On a drone's rotor each of two folding blades turns on an 8 mm shoulder bolt, 36 mm from the axis. The bolt is screwed into a hub below; this part must hold its upper end. It rests on the hub's central boss, 32.4 mm across, and is clamped there by four M3 screws on a 23 mm circle, set at 45° to the line of the bolts. The bolt heads, 14 mm across, bear on its top, and a 20 mm disc spring pushes up from below at each bolt with 340 N. At full speed it takes up to 1.2 kN outward at each end. Sixty thousand a year are needed, for use in wet chemical mist.

The two outward pulls are equal and opposite, so the part is simply a tie between the bolts, and a flat plate does it. I blank it from 6061-T6 sheet, 3.04 mm thick, in a compound die: outline and holes come in one stroke, so their positions repeat over 60,000 pieces.

The bolt holes are 8.15 mm, close on the shoulder so that the blades can hardly shift and unbalance the rotor. The bearing stress is 1,200 / (8 × 3.04) = 49 MPa. The arms are 30 mm wide, which leaves 21.9 mm of metal beside the hole: 1,200 / (21.9 × 3.04) = 18 MPa. The plate widens to about 39 mm round the clamping screws, whose holes are 3.4 mm.

Rounded ends keep 15 mm of metal outside each bolt's centre. Tumbling removes the burr under the bolt heads, and anodising resists the chemicals.

The part in OpenSCAD (millimetres):

```openscad
// Hub plate.

$fn = 96;

CLEAR_M3 = 3.4;  // clearance hole
SIDES = [1, -1];
HUB_PCD = 23;  // four M3
BLADE_PIVOT = 36;
BLADE_BOLT = 8;
HUB_PLATE_T = 3.04;
HUB_OUTLINE = [
    [51, -15, 14], [51, 15, 14], [20, 15, 6], [0, 20, 24], [-20, 15, 6],
    [-51, 15, 14], [-51, -15, 14], [-20, -15, 6], [0, -20, 24], [20, -15, 6]
];  // corners [x, y, radius]
eps = 0.01;

function polar(r, count, start = 0) =
    [for (k = [0 : count - 1]) r * [cos(start + 360 * k / count), sin(start + 360 * k / count)]];

// The arc that rounds corner p, between its neighbours before and after.
function corner_arc(before, p, after, r) =
    let (
        a = p - before,
        b = after - p,
        heading = atan2(a[1], a[0]),
        turn = atan2(cross(a, b), a * b),
        side = sign(turn),
        inward = heading + turn / 2 + 90,
        centre = p + side * r / cos(turn / 2) * [cos(inward), sin(inward)],
        steps = max(2, ceil($fn * abs(turn) / 360))
    )
    [for (i = [0 : steps])
        let (angle = heading - 90 * side + turn * i / steps)
        centre + r * [cos(angle), sin(angle)]];

// A face through corners [x, y, radius], given anticlockwise.
module outline(corners) {
    n = len(corners);
    points = [for (c = corners) [c[0], c[1]]];
    polygon([
        for (k = [0 : n - 1])
            each corner_arc(points[(k + n - 1) % n], points[k], points[(k + 1) % n], corners[k][2])
    ]);
}

// Round holes, d across, from z0 up to z1.
module holes(spots, d, z0, z1) {
    for (p = spots)
        translate([p[0], p[1], z0 - eps])
            cylinder(d = d, h = z1 - z0 + 2 * eps);
}

CENTRE = [[0, 0]];
HUB_SCREWS = polar(HUB_PCD / 2, 4, 45);
BLADE_PIVOTS = [for (s = SIDES) [s * BLADE_PIVOT, 0]];
HUB_PLATE_HOLES = [[BLADE_PIVOTS, BLADE_BOLT + 0.15], [HUB_SCREWS, CLEAR_M3], [CENTRE, 9]];

difference() {
    linear_extrude(height = HUB_PLATE_T)
        outline(HUB_OUTLINE);
    for (h = HUB_PLATE_HOLES)
        holes(h[0], h[1], 0, HUB_PLATE_T);
}
```
